When a precision balance is serviced, its pan and split shields come off and need a clean place to lie, just behind a hatch. This part is that place. It rests on four posts, 14 mm square, whose tops are level and have M5 threads. From the middle between them, the posts stand at 68 mm to each side and 40 mm to front and rear. The hatch panel's inner face is 94 mm in front of that middle, and the balance's housing begins 190 mm behind it. The largest pieces are two halves of a disc 70 mm across. A hand may press with 50 N in the middle. Twenty a year are wanted, for dry, dust-free indoor use.

A flat plate is enough. I make it 170 × 120 mm, so the two disc halves, the pan and the smaller shield lie side by side, and it overhangs the posts' axes by 17 and 20 mm. It stays 34 mm behind the hatch panel, which leaves room for fingers.

The plate is 4 mm 6061-T6. Pressed with 50 N in the middle of the 136 mm span, it bends by 50 × 136³ / (48 × 69,000 × 640) = 0.06 mm, so it feels solid.

It is laser-cut with 4 mm corner radii, drilled with four 5.5 mm holes, tumbled to take off burrs and anodised. The M5 screw heads stand 5 mm above the surface near the corners. Countersinking would clear them away, but the middle is free and the heads do no harm there.

The model, in FreeCAD:

```python
"""Shelf."""

import FreeCAD as App
import Part
from FreeCAD import Vector

DOWN = Vector(0, 0, -1)
CLEAR = {1.6: 1.8, 2: 2.4, 2.5: 2.9, 3: 3.4, 4: 4.5, 5: 5.5, 6: 6.6, 8: 9}


def drilled(d, depth, spots, along=DOWN):
    return [Part.makeCylinder(d / 2, depth, p, along) for p in spots]


def grid(xs, ys, z):
    return [Vector(x, y, z) for x in xs for y in ys]


def both(size, middle=0):
    return middle - size, middle + size


SHELF_W = 170
SHELF_L = 120
SHELF_T = 4
SHELF_POSTS = grid(both(68), both(40), SHELF_T)
SHELF_HOLES = drilled(CLEAR[5], SHELF_T, SHELF_POSTS)

shelf = Part.makeBox(SHELF_W, SHELF_L, SHELF_T, Vector(-SHELF_W / 2, -SHELF_L / 2, 0))
corners = [e for e in shelf.Edges if e.BoundBox.ZLength > SHELF_T / 2]
shelf = shelf.makeFillet(4, corners)
shelf = shelf.cut(SHELF_HOLES)

result = shelf
Part.show(result)
```
